- A mower's cutting deck hangs on a link. This part lifts the link from below, and lets it rise freely when the deck meets a bump.
- Datum: the link's front pivot, a 6 mm pin across the machine; distances run rearward and up, in mm.
- The link is a channel, open downward. Its web's underside lies 8.5 above the pivot. At the pivot, bushes leave 66 clear inside it.
- A lifting block moves straight up and down by 25 mm, 48 behind the pivot. It has two 6 mm pins that point outward, from 28.7 to 33.2 off the middle. With the link level they lie 4 below the pivot.
- Screw and guides of the block pass through a window in the link's web, 48 wide and from 32.5 to 66.5 behind the pivot.
- The link swings from 20° down to 10° up.
- A second link runs parallel to it on a pivot 25 lower. It is a channel, open upward and 69 clear inside; with the links level, its web's upper side lies 33.5 below the datum.
- Deck weight: 20 N, 160 behind the pivot.
- Wet, with clippings. 30,000 a year.

The link only rests on this part, so a U with its web on top is enough: the web pushes up under the link's web and lets go when the deck rises. At 65.4 mm wide it fits between the bushes with 0.3 mm to spare on each side. The free rise has an end: with the arm at its lowest, 20° down, the deck rises about 45 mm before the second link's web meets the rear ends of the legs.

The block moves straight while the arm swings, so its pins need slots. They are 6.2 mm wide, lie 4 mm below the pivot line and are open at the rear, where the block slides in. The web has the same window as the link for screw and guides.

The pins carry 20 × 160 / 48 = 67 N. The link bears on the arm's end, 76 mm back, with 42 N, so each leg bends with 42 × 28 / 2 = 590 N mm. The 9.4 mm strip above the slot, 2 mm thick, sees 20 MPa.

Mild steel is stamped and bent in a progressive die, then zinc-plated against the wet. If the legs' top edge at the pivot lay level with the end of the bend, only 1.45 mm of steel would be left above the pivot hole, less than the sheet's 2 mm, and punching would bulge it. So the edge stands 2 mm higher there, from 14 mm behind the pivot forward, which leaves 3.45 mm above the hole. A 2 mm relief parts this steel from the bend, so that it stays flat.

CAD program (build123d, mm):

```python
"""Lift arm. A steel fork on the link's front pin; the link rests on its web, and is free to rise.
It is drawn upside down: the face that the link rests on is z = 0, the pivot lies at y = 0, z = 8.5, and the rear is toward -y."""

import math
from build123d import *

DRAFT = 1.0
LINK_Y = -62
LINK_T = 1.5
LINK_EYE = 10
LIFT_Y = -110
ARM_HALF, ARM_L, ARM_H, ARM_T, ARM_SLOT = 32.7, 76, 21, 2, 4  # the slot lies so far under the pivot
SIDE = Plane.YZ  # a sketch of (y, z), raised along +x
BACK = Plane.XZ  # a sketch of (x, z), raised toward the tail


def tan(degrees):
    return math.tan(math.radians(degrees))


def rect(x0, x1, y0, y1, r=0):
    return [(x0, y0, r), (x1, y0, r), (x1, y1, r), (x0, y1, r)]


def oblong(x, y, wide, long, r=0):
    return rect(x - wide / 2, x + wide / 2, y - long / 2, y + long / 2, r)


def grown(corners, grow):
    """Corners (x, y, radius) in counterclockwise order, their sides moved outward by grow."""
    corners = [(*c, 0)[:3] for c in corners]
    if sum(a[0] * b[1] - a[1] * b[0] for a, b in zip(corners, corners[1:] + corners[:1])) < 0:
        corners.reverse()
    out = []
    for before, (x, y, r), after in zip(corners[-1:] + corners[:-1], corners, corners[1:] + corners[:1]):
        u, v = Vector(x - before[0], y - before[1]).normalized(), Vector(after[0] - x, after[1] - y).normalized()
        step = Vector(u.Y + v.Y, -u.X - v.X) * (grow / (1 + u.dot(v)))
        out.append((x + step.X, y + step.Y, max(r + math.copysign(1, u.cross(v).Z) * grow, 0.4) if r else 0))
    return out


def outline(corners, grow=0):
    """The sketch of a polygon whose corners (x, y, radius) are rounded."""
    corners, ends = grown(corners, grow), []
    for before, (x, y, r), after in zip(corners[-1:] + corners[:-1], corners, corners[1:] + corners[:1]):
        at = Vector(x, y)
        u, v = (Vector(*before[:2]) - at).normalized(), (Vector(*after[:2]) - at).normalized()
        half = math.acos(u.dot(v)) / 2
        ends.append((at + u * (r / math.tan(half)), at + (u + v).normalized() * (r / math.sin(half) - r), at + v * (r / math.tan(half)), r))
    edges = []
    for (a, middle, b, r), following in zip(ends, ends[1:] + ends[:1]):
        edges += [Edge.make_three_point_arc(a, middle, b), Edge.make_line(b, following[0])] if r else [Edge.make_line(b, following[0])]
    return Face(Wire(edges))


def prism(corners, z0, z1, draft=DRAFT, grow=0, plane=Plane.XY):
    """An outline raised from z0, where its sizes hold, to z1. It narrows by the draft, or widens if that is negative."""
    high = abs(z1 - z0)
    if draft < 0:
        return prism(corners, z1, z0, -draft, grow + high * tan(-draft), plane)
    sketch = outline(corners, grow)
    solid = Solid.extrude_taper(sketch, (0, 0, high), draft) if draft else Solid.extrude(sketch, (0, 0, high))
    return plane.offset(z0) * (solid if z1 > z0 else solid.mirror(Plane.XY))


def peg(x, y, d, z0, z1, draft=0, plane=Plane.XY):
    """A round of diameter d at z0 that narrows by the draft toward z1."""
    high = abs(z1 - z0)
    base = Plane((x, y, z0), x_dir=(1, 0, 0), z_dir=(0, 0, z1 - z0))
    return plane * (Solid.make_cone(d / 2, d / 2 - high * tan(draft), high, base) if draft else Solid.make_cylinder(d / 2, high, base))


def pad(corners, z0, z1, draft=DRAFT, grow=0, plane=Plane.XY):
    add(prism(corners, z0, z1, draft, grow, plane))


def pocket(corners, z0, z1, draft=DRAFT, grow=0, plane=Plane.XY):
    add(prism(corners, z0, z1, draft, grow, plane), mode=Mode.SUBTRACT)


def holes(points, d, mouth, floor, draft=0, plane=Plane.XY):
    add([peg(x, y, d, mouth, floor, draft, plane) for x, y in points], mode=Mode.SUBTRACT)


def steel_u(half, thick, side, radius=None):
    """Sheet bent to a U along y: its web lies on z = 0, and its legs rise with the outline side of (y, z); half is measured outside."""
    radius, (y0, y1) = radius or thick, (min(c[0] for c in side), max(c[0] for c in side))
    with BuildPart() as bent:
        pad(rect(-half, half, 0, 120, thick + radius), -y1 - 1, 1 - y0, 0, 0, BACK)
        pocket(rect(thick - half, half - thick, thick, 140, radius), -y1 - 2, 2 - y0, 0, 0, BACK)
        add(prism(side, -half - 1, half + 1, 0, 0, SIDE), mode=Mode.INTERSECT)
    return bent.part


LINK_WEB = 16
LINK_END = 9
LINK_WINDOW = oblong(0, LIFT_Y - LINK_Y - 1.5, 48, 34, 4)  # for the lift
ARM_EYE, ARM_BORE = LINK_EYE - LINK_T, 6.1
ARM_SIDE = [(-LINK_WEB, -5), (-LINK_WEB, 2 * ARM_T), (LINK_END, 2 * ARM_T, 2), (LINK_END, ARM_H, 2), (-ARM_L, ARM_H, 2),
            *((y, ARM_EYE + ARM_SLOT + side * 3.1, r) for y, side, r in ((-ARM_L, 1, 1), (LIFT_Y - LINK_Y + 5, 1, 3), (LIFT_Y - LINK_Y + 5, -1, 3), (-ARM_L, -1, 1))), (-ARM_L, -5)]
ARM_BROW = rect(ARM_T - LINK_WEB, LINK_END, ARM_T, ARM_EYE, 1)  # keeps 3.45 of steel beside the pivot hole; a relief as wide as the sheet is thick parts it from the bend

with BuildPart() as arm:
    add(steel_u(ARM_HALF, ARM_T, ARM_SIDE))
    for side in (1, -1):  # flat, in line with the legs
        pad(ARM_BROW, side * (ARM_HALF - ARM_T), side * ARM_HALF, 0, 0, SIDE)
    pocket(LINK_WINDOW, -1, ARM_T + 0.5, 0)
    holes([(0, ARM_EYE)], ARM_BORE, -60, 60, 0, SIDE)

result = arm.part
```
